The side panels of a mini excavator carry the seat's crossbars, and stand on the deck on an inward lip. This part holds the lip down. One per side, 1,000 a year.

Datum: the panel's outer face.
- Panel and lip are 3 mm sheet. The lip lies on the deck, its flat part from 6 to 37 mm inward and 296 mm long.
- Deck: 12 mm plate. Four 11 mm holes pass through deck and lip, 22 mm inward and 80 mm apart.
- M10 × 30 bolts come up from below. Engine and tank leave no room for a spanner above.
- Load: half of a 1,000 N driver, and the machine's shaking.
- The panel must come off for repairs, and go back on without loose pieces inside.

No spanner fits above the lip, so the thread has to be there already. The lip alone, at 3 mm, would hold two turns of an M10 thread. A flat bar 12 mm thick holds eight, and spreads the clamping over the lip instead of pulling at four spots.

S235 bar of 30 × 12 mm is sawn to 280 mm and welded to the panel, so it comes off and goes back with it. The four holes are tapped after welding. They are 80 mm apart, with 20 mm left at each end.

Centred on the bolts, the bar covers 7 to 37 mm from the panel's face, which keeps it 1 mm clear of the bend. Deck, lip and bar add up to 27 mm, so a 30 mm bolt uses all the thread.

The model, in CadQuery:

```python
"""Sill bar. The origin is the middle of its underside, 22 mm inward from the panel's outer face; y runs along the panel, z up."""

import cadquery as cq

SILL_YS = (245, 325, 405, 485)
SILL = (30, 280, 12)

SILL_Y = (SILL_YS[0] + SILL_YS[-1]) / 2
SILL_TAPS = [(0, y - SILL_Y) for y in SILL_YS]

result = (
    cq.Workplane("XY")
    .box(*SILL, centered=(True, True, False))
    .faces(">Z")
    .workplane(origin=(0, 0, 0))
    .pushPoints(SILL_TAPS)
    .hole(10)
)
```
